In a dock that empties a robot vacuum, dirty air rises in a pipe and has to turn sideways into a disposable bag. Design the piece that joins them and holds the bag's card. Datum: dock centre at the floor; mm.

- Pipe: 35 outside, 32 bore, axis at (86, 0), top at height 266.
- Card: 64 wide, 1.8 thick, with a 32 hole centred at height 288. Its lower corners are cut away, 3.5 across and 9 up, to lead it into the rails and past the switch. The owner lowers it from above until its lower edge is at 268. It then stands between x 61.7 and 63.5, centred on y = 0. The bag itself begins at x = 59.
- Ceiling: a flat frame at height 321.6, whose opening for bag and card ends at x = 64, with 2.6 mm screws from above at (86, ±26).
- Microswitch: 12.8 × 6.5 × 5.8, two 2 mm holes; it stands at (68.9, 36.5), height 304, and feels the card's edge.

A clogged bag leaves up to 26 kPa more inside than outside. Yearly need: 60,000.

A closed elbow would need two long cores that meet inside it, where flash would catch hair. I leave its top open and let the ceiling close it, so that an ABS moulding draws straight upward, with one slide for the outlet.

A socket 10 mm deep slips over the pipe. Above it the elbow is 36 mm wide inside, with 2 mm walls, and a 32 mm hole faces the bag. The widest flat is the front wall, 36 mm across. Draft on both faces thins it from 3 mm at the bottom to 1.84 mm at the top; at 26 kPa it sees roughly 0.5 × 0.026 × (36 / 1.84)² = 5 MPa there, and ABS bears about 40.

Two rails form a slot 2 mm deep for the 1.8 mm card, and overlap each edge by 3.7 mm at the bottom. Draft widens the slot toward the top, which guides the card in. The slot's floor stops the card with its hole at the outlet.

One rail is cut down beside the card to make room for the switch, which sits on two pegs. Two ears take the screws from above.

The joint with the ceiling has no gasket, so it may leak a little; its flatness needs watching.

The card does need a seal. The air presses it onto the rails' lips, which leaves 0.3 to 0.95 mm between it and the front wall round the outlet: without a seal, about 60 mm² through which dirt gets past the bag. So the front wall has a round recess 39 mm across, with its floor at x = 64.8, and in it I glue a ring of soft foam, 32 mm inside and 2.5 mm thick. A card on the lips squeezes the ring by 0.7 to 1.1 mm. The ring's inner and outer edges are bevelled all round, 1.2 mm wide and 1.8 mm deep. That leaves them 0.7 mm high, below the wall's face, so that the card slides over the ring above and below the outlet, on its way in and out. The outlet's slide forms the recess. The wall is 1.35 mm thick there at its thinnest and sees 0.5 × 0.026 × (36 / 1.35)² = 9 MPa, which ABS still bears.

The model, in build123d, without the foam ring, which is a piece of its own:

```python
"""Bag holder. The elbow on the pipe, with the rails that the bag's card slides into."""

from math import acos, atan2, cos, degrees, dist, radians, sin
from build123d import *

def both(x, y):
    return [(x, y), (-x, y)]


def polar(angle, r, about=(0, 0)):
    return (about[0] + r * cos(radians(angle)), about[1] + r * sin(radians(angle)))


WALL, DRAFT = 2, 0.6
GLUE = 0.06
SMALL = 2.6
EAR, EAR_D = 2.5, 8  # lug that takes a screw
PIN_D = 2
MICRO_PEGS = both(3.25, -1.5)
MICRO_REACH = 7
MICRO_PRESS = 2.5
DOCK_WALL = 2.4
RECESS = 324
HATCH = (-109, 64, 61)
RISER_AT, RISER_D, RISER_WALL, RISER_TOP = (86, 0), 35, 1.5, 266
BAG_INLET_Z = 288
BAG_INLET_D = 32
CARD = (1.8, 64)
HOLDER_X = HATCH[1]
SEAL_D, SEAL_SEAT = 39, HOLDER_X + 0.8  # recess for the foam ring that seals the card
HOLDER_SCREWS = [(RISER_AT[0], side * 26) for side in (1, -1)]
BAG_SWITCH = (HOLDER_X + 4.9, CARD[1] / 2 + MICRO_REACH - MICRO_PRESS, 304)


def disc(d, *spots):
    with BuildSketch() as sketch:
        with Locations(*(spots or [(0, 0)])):
            Circle(d / 2)
    return sketch.sketch


def rect(x0, x1, y0, y1, r=0):
    with BuildSketch() as sketch:
        with Locations(((x0 + x1) / 2, (y0 + y1) / 2)):
            Rectangle(abs(x1 - x0), abs(y1 - y0))
        if r:
            fillet(sketch.vertices(), r)
    return sketch.sketch


def belt(*circles):
    """The outline of a belt laid round circles (centre, radius), which are listed anticlockwise."""
    pairs = list(zip(circles, circles[1:] + circles[:1]))
    normals = [degrees(atan2(b[1] - a[1], b[0] - a[0]) - acos((ra - rb) / dist(a, b))) for (a, ra), (b, rb) in pairs]
    with BuildSketch() as sketch:
        with BuildLine():
            for n, ((a, ra), (b, rb)) in enumerate(pairs):
                wrap = (normals[n] - normals[n - 1]) % 360
                ThreePointArc(*(polar(normals[n - 1] + wrap * t, ra, a) for t in (0, 0.5, 1)))
                Line(polar(normals[n], ra, a), polar(normals[n], rb, b))
        make_face()
    return sketch.sketch


def slot(a, b, d):
    return belt((a, d / 2), (b, d / 2))


def prism(sketch, z0, z1, draft=DRAFT, on=Plane.XY):
    """The sketch, true to size at z0, extruded to z1 and narrowing that way by the draft."""
    start = on.offset(z0)
    way = start.z_dir * (1 if z1 > z0 else -1)
    with BuildPart() as part:
        for face in (start * sketch).faces():
            body = extrude(face, amount=abs(z1 - z0), dir=way, mode=Mode.PRIVATE).solid()
            sides = [f for f in body.faces() if abs(f.normal_at().dot(way)) < 0.5]
            add(body.draft(sides, Plane(start.origin, z_dir=way), draft) if draft else body)
    return part.part


def pad(*args, **kwargs):
    add(prism(*args, **kwargs))


def pocket(*args, **kwargs):
    add(prism(*args, **kwargs), mode=Mode.SUBTRACT)


def rib(sketch, top, root, above=None):
    """A feature that is true to size at its top and grows toward its root, which stays out of the solid named."""
    body = prism(sketch, top, root, -DRAFT)
    add(body - above if above else body)


def pilots(spots, mouth, end, screw=SMALL, on=Plane.XY):
    pocket(disc(0.8 * screw, *spots), mouth, end, on=on)


def switch_pegs(place):
    add(place * prism(disc(PIN_D - GLUE, *MICRO_PEGS), 0, 3, 0))


ALONG_X = Plane.YZ  # sketch x, y lie along y, z
BAG_SWITCH_PLACE = Pos(*BAG_SWITCH) * Rot(0, 0, 180)
HOLDER_TOP = RECESS - DOCK_WALL
CARD_LOW = BAG_INLET_Z - 20


def elbow_plan(inset=0.0):
    half = RISER_D / 2 + 2.5 - inset
    return disc(2 * half, RISER_AT) + rect(HOLDER_X + inset, RISER_AT[0], -half, half)


def switch_bay():
    """The rail is cut down beside the bag's switch."""
    x, y, z = BAG_SWITCH
    return prism(rect(x - 12, x + 7, y - 12, y + 3.2), z, HOLDER_TOP + 1, -DRAFT)


def card_way():
    rail = CARD[1] / 2 + 0.3
    way = rect(HOLDER_X - CARD[0] - 0.6, HOLDER_X - 0.4, -rail, rail) + rect(HOLDER_X - 8, HOLDER_X - 1, 4 - rail, rail - 4)
    return prism(way, CARD_LOW, HOLDER_TOP + 1, -DRAFT)


rail, slide = CARD[1] / 2 + 0.3, CARD[0] + 0.2
with BuildPart() as part:
    pad(elbow_plan(), HOLDER_TOP, RISER_TOP)
    pad(disc(RISER_D + 3.6, RISER_AT), RISER_TOP, RISER_TOP - 10)
    pad(rect(HOLDER_X - slide - 2.2, HOLDER_X + 2, -rail - 2.2, rail + 2.2), HOLDER_TOP, CARD_LOW - WALL)
    add(switch_bay(), mode=Mode.SUBTRACT)
    add(BAG_SWITCH_PLACE * prism(rect(-6, 4.5, -3.2, 11.5), 0, -WALL, 0))
    switch_pegs(BAG_SWITCH_PLACE)
    for at in HOLDER_SCREWS:
        pad(slot(at, RISER_AT, EAR_D), HOLDER_TOP, HOLDER_TOP - EAR, 0)
        rib(disc(2.2 * SMALL, at), HOLDER_TOP - 8.5, HOLDER_TOP - EAR)
    pocket(elbow_plan(WALL), HOLDER_TOP, RISER_TOP + WALL)
    pocket(disc(RISER_D + 0.1, RISER_AT), RISER_TOP, RISER_TOP - 10, -DRAFT)
    pocket(disc(RISER_D - 2 * RISER_WALL, RISER_AT), RISER_TOP, RISER_TOP + WALL, 0)
    add(card_way(), mode=Mode.SUBTRACT)
    pocket(disc(BAG_INLET_D, (0, BAG_INLET_Z)), HOLDER_X - 1, HOLDER_X + 3, 0, ALONG_X)
    pocket(disc(SEAL_D, (0, BAG_INLET_Z)), HOLDER_X - 1, SEAL_SEAT, 0, ALONG_X)
    pilots(HOLDER_SCREWS, HOLDER_TOP, HOLDER_TOP - 7)

result = part.part
```
